The left wall of a robot's drawer cabinet carries one slide of each of two drawers (135 N each, up to 300 mm ahead) and ties the frame together, indoors, 300 a year. In mm, y rearward from the middle and z above ground, its inner face is 223.5 out, between floor (z 250.8) and roof (z 918), with an outer skin 237 out from y -201 rearward, and ahead of it the closed drawers' fronts, whose corners have an inner radius of 42 about a point 195 out at y -205 and move 1.5 rearward when a drawer is pushed in to its stop; slides take M4 at y -186, -26, 134, z 438, 777. Vertical screws are M8 182 out at y -20, 160 (floor), and M4 205 out at y -190, 70 (floor) and -190, -120, 30, 140 (roof); 4 mm rivets meet a shelf at y -180, -10, 160, z 577, and a bulkhead at y 201, z 290, 480, 690, 880; 3.5 mm tapping screws with 0.5 play all round hold the skin at y -175, 150, z 285, 545, 880, and M4 screws hold rod guides at y -161, -135, z 490, 598.

The drawers load the wall mostly in its own plane, where thin sheet is stiff, so 1.52 mm aluminium, laser-cut and bent, is enough. The laser cuts the outline and the screw and rivet holes in one setting; the slides' holes are drilled.

Foot and head are bent inward to meet floor and roof. The foot is 60 wide, since it must reach past the M8 screws 182 out and seat their washers; the head needs only 35. The front edge is the free one, next to the open drawers, so it gets a lip bent 9 mm outward, to 234 out. The lip lies ahead of the skin, inside the rounded corners of the drawers' fronts, and clears them by 1.3 mm, or by 0.8 mm when a drawer is pushed in to its stop; so it must not be made wider. The rear edge stays flat, because the riveted bulkhead stiffens it.

The slides' holes are 5.4, for clinch nuts pressed in from outside. Their screws then go in from the drawer side after the skin has covered the wall. The skin's and guides' screws pass through 4.5 holes, the rivets through 4.2.

The model, in CadQuery:

```python
"""Left wall."""

import cadquery as cq

WIDTH = 480
SKIN, GAP = 3, 2
CABINET_BOTTOM, FRONT_HEIGHT = 243, 337
TIERS = [CABINET_BOTTOM, CABINET_BOTTOM + FRONT_HEIGHT + GAP]
CABINET_HEIGHT = 2 * FRONT_HEIGHT + GAP
BAND_Z = CABINET_BOTTOM + CABINET_HEIGHT + GAP
THIN = 1.52
THICK = 3.04
FLOOR_T = 4.76
BEND_R = {THIN: 1.6, THICK: 3.5}
CLEAR = {2.5: 2.9, 3: 3.4, 4: 4.5, 5: 5.5, 6: 6.6, 8: 9}
RIVET_HOLE = 4.2
CLINCH_D = 5.4


def grid(xs, ys):
    return [(x, y) for x in xs for y in ys]


def both(a):
    return (-a, a)


RISERS = grid(both(182), (-20, 160))
FLOOR_Z = 246
FLOOR_TOP, ROOF_UNDER = FLOOR_Z + FLOOR_T, BAND_Z - THICK
BOSS_HEIGHT = 12
WALL_X, WALL_Y = WIDTH / 2 - SKIN - BOSS_HEIGHT, 216
WALL_FOOT, WALL_HEAD, WALL_LIP, WALL_FLANGE_Y = 60, 35, 9, (-210, 182)
BULKHEAD_Y = 185
FLANGE_HOLE = 16
SHELF_RIVET_Z = 577
SHELF_RIVET_YS = (-180, -10, 160)
BULKHEAD_RIVET_ZS = (290, 480, 690, 880)
BULKHEAD_HOLES = grid((-120, -30, 30, 120), [BULKHEAD_Y - FLANGE_HOLE])
FLOOR_HOLES = grid(both(205), (-190, 70)) + BULKHEAD_HOLES
ROOF_HOLES = grid(both(205), (-190, 30)) + BULKHEAD_HOLES
SKIN_BOSSES = grid((-175, 150), (285, 545, 880))
SLIDE_Z = 195
SLIDE_HOLES = (30, 190, 350)
ROD_Y = -148
GUIDE_ZS = (490, 598)
GUIDE_HOLES = both(13)
GUIDE_SCREWS = grid([ROD_Y + y for y in GUIDE_HOLES], GUIDE_ZS)
TOP_BLOCKS = grid(both(205), (-120, 140))


def holes(places, d, plane, offset):
    """Cutters for round holes through the sheet whose middle is at offset from a plane."""
    return (
        cq.Workplane(plane)
        .workplane(offset=offset)
        .pushPoints(places)
        .circle(d / 2)
        .extrude(THIN, both=True)
    )


def shifted(places, dx, dy):
    return [(x + dx, y + dy) for x, y in places]


def right(places):
    return [p for p in places if p[0] > WALL_X - WALL_FOOT]


RAIL_NUTS = shifted(grid(SLIDE_HOLES, TIERS), -WALL_Y, SLIDE_Z)


def side_wall(nuts, screws=()):
    x, low, high = WALL_X - THIN / 2, FLOOR_TOP + THIN / 2, ROOF_UNDER - THIN / 2
    inside = WALL_X - THIN
    middle = (FLOOR_TOP + ROOF_UNDER) / 2

    # web with the foot and head flanges
    channel = (
        cq.Workplane("XZ", origin=(0, WALL_FLANGE_Y[1], 0))
        .polyline([
            (WALL_X - WALL_FOOT, FLOOR_TOP),
            (WALL_X, FLOOR_TOP),
            (WALL_X, ROOF_UNDER),
            (WALL_X - WALL_HEAD, ROOF_UNDER),
            (WALL_X - WALL_HEAD, ROOF_UNDER - THIN),
            (inside, ROOF_UNDER - THIN),
            (inside, FLOOR_TOP + THIN),
            (WALL_X - WALL_FOOT, FLOOR_TOP + THIN),
        ])
        .close()
        .extrude(WALL_FLANGE_Y[1] - WALL_FLANGE_Y[0])
        .edges("|Y and >>X[-2]").fillet(BEND_R[THIN])
        .edges("|Y and >X").fillet(BEND_R[THIN] + THIN)
    )

    # full-depth web with the front lip
    web = (
        cq.Workplane("XY", origin=(0, 0, FLOOR_TOP + 6))
        .polyline([
            (WALL_X + WALL_LIP, -WALL_Y - THIN / 2),
            (WALL_X + WALL_LIP, -WALL_Y + THIN / 2),
            (WALL_X, -WALL_Y + THIN / 2),
            (WALL_X, WALL_Y),
            (inside, WALL_Y),
            (inside, -WALL_Y - THIN / 2),
        ])
        .close()
        .extrude(ROOF_UNDER - FLOOR_TOP - 12)
        .edges(cq.selectors.NearestToPointSelector((WALL_X, -WALL_Y + THIN / 2, middle)))
        .fillet(BEND_R[THIN])
        .edges(cq.selectors.NearestToPointSelector((inside, -WALL_Y - THIN / 2, middle)))
        .fillet(BEND_R[THIN] + THIN)
    )

    rivets = grid(SHELF_RIVET_YS, [SHELF_RIVET_Z]) + grid([BULKHEAD_Y + FLANGE_HOLE], BULKHEAD_RIVET_ZS)
    return (
        channel.union(web)
        .cut(holes(right(RISERS), CLEAR[8], "XY", low))
        .cut(holes(right(FLOOR_HOLES), CLEAR[4], "XY", low))
        .cut(holes(right(ROOF_HOLES + TOP_BLOCKS), CLEAR[4], "XY", high))
        .cut(holes([*SKIN_BOSSES, *screws], CLEAR[4], "YZ", x))
        .cut(holes(nuts, CLINCH_D, "YZ", x))
        .cut(holes(rivets, RIVET_HOLE, "YZ", x))
    )


result = side_wall(RAIL_NUTS, GUIDE_SCREWS).mirror("YZ")
```
